A battery module can stand on its side on the floor, in two stands. Each stand is a pair of these pieces, and all four should be the same.
- The module is then 86 mm thick and 440 mm high, and weighs 19 kg. Its centre of mass is at most 220 mm above its lower side and up to 8 mm off the middle of its thickness.
- Thickness varies by a millimetre or so with paint and folding; the stand should close up to it.
- It may not tip at 15 degrees of tilt. Stand width at most 230 mm.
- Screw heads project 5 mm from the module's lower side and must stay off the floor.
- The pair is joined with M4 hardware, which the customer tightens on the module.
- Indoors, on office floors.
- 4,000 a year.

Two equal pieces face each other, one turned half round. Each has a high and a low finger side by side, so each high finger lies on the partner's low one and the module rests on the pair, 21 mm above the floor. An M4 stud in the high finger enters an open slot in the partner's low finger. The gap is 87 mm as drawn and closes to 84.6 before the stud meets the slot's end.

Two wings spread the foot to 205 mm over all. With rounded corners it bears out to 99.5 mm: atan((99.5 − 8) / 241) is about 21 degrees. The wings taper upwards to save metal and toes, and the web between them holds the module's side up to 104 mm.

The material is 2 mm DC01, laser cut and folded. The second wing closes the section, so it is bent over a mandrel. Tumbling takes off the sharp edges before powder coating.

CAD program (CadQuery, mm):

```python
"""Tower stop. Upright, with x = 0 in the middle of the stand. Its high finger lies on the low finger of its partner."""

from math import copysign
import cadquery as cq

HEAVY = 2
CLEAR = {3: 3.6, 4: 4.8, 5: 5.3}  # screw holes, with room for the coat
HEIGHT = 86
STAND_GAP, STAND_W, STAND_H, STAND_DEPTH, STAND_SEAT = HEIGHT + 1, 205, 104, 40, 21
STAND_TOE, STAND_KNEE, STAND_TOP = 20, 72, 16
FINGER_L, FINGER_W, FINGER_Y, STAND_STUD = 76, 14, 8, 24


def strip(plane, middle, length, t=HEAVY):
    """Bent sheet: its middle line runs up or down the plane, then turns sideways."""
    (x, start), (_, turn), (end, _) = middle
    u, v = copysign(t / 2, end - x), copysign(t / 2, turn - start)
    return (
        plane.moveTo(x - u, start)
        .lineTo(x - u, turn - 3 * v)
        .tangentArcPoint((x + 3 * u, turn + v), relative=False)
        .lineTo(end, turn + v)
        .lineTo(end, turn - v)
        .lineTo(x + 3 * u, turn - v)
        .tangentArcPoint((x + u, turn - 3 * v), relative=False)
        .lineTo(x + u, start)
        .close()
        .extrude(length)
    )


web, toe, y = STAND_GAP / 2 + HEAVY / 2, STAND_W / 2, STAND_DEPTH / 2 - HEAVY / 2
root, heel, top = web + 1.5 * HEAVY, STAND_SEAT + HEAVY, STAND_GAP / 2 + STAND_TOP

wing = (
    cq.Workplane("XZ", origin=(0, y, 0))
    .polyline([(root, 0), (toe, 0), (toe, STAND_TOE), (top, STAND_KNEE), (top, STAND_H), (root, STAND_H)])
    .close()
    .extrude(HEAVY / 2, both=True)
)
for x, z, radius in ((root, 0, 3), (toe, 0, 3), (toe, STAND_TOE, 8), (top, STAND_KNEE, 40), (top, STAND_H, 6)):
    wing = wing.edges("|Y").edges(cq.selectors.NearestToPointSelector((x, y, z))).fillet(radius)

stop = (
    strip(cq.Workplane("XY", origin=(0, 0, heel)), [(web, 0), (web, y), (root + 1, y)], STAND_H - heel)
    .union(wing)
    .mirror("XZ", union=True)
)

for y, z in ((FINGER_Y, STAND_SEAT - HEAVY / 2), (-FINGER_Y, STAND_SEAT - 1.5 * HEAVY)):
    plane = cq.Workplane("XZ", origin=(0, y + FINGER_W / 2, 0))
    stop = stop.union(strip(plane, [(web, STAND_KNEE), (web, z), (web - FINGER_L, z)], FINGER_W))

stud = cq.Workplane("XY", origin=(STAND_STUD, FINGER_Y, STAND_SEAT)).circle(4 / 2).extrude(-HEAVY)

# the partner's stud slides in, until the stand fits the case
slot_start, slot_end = 2 - STAND_STUD, web - FINGER_L
slot = (
    cq.Workplane("XY", origin=((slot_start + slot_end) / 2, -FINGER_Y, STAND_SEAT - HEAVY))
    .slot2D(slot_start - slot_end + CLEAR[4], CLEAR[4])
    .extrude(-HEAVY)
)

result = stop.cut(stud).cut(slot)
```
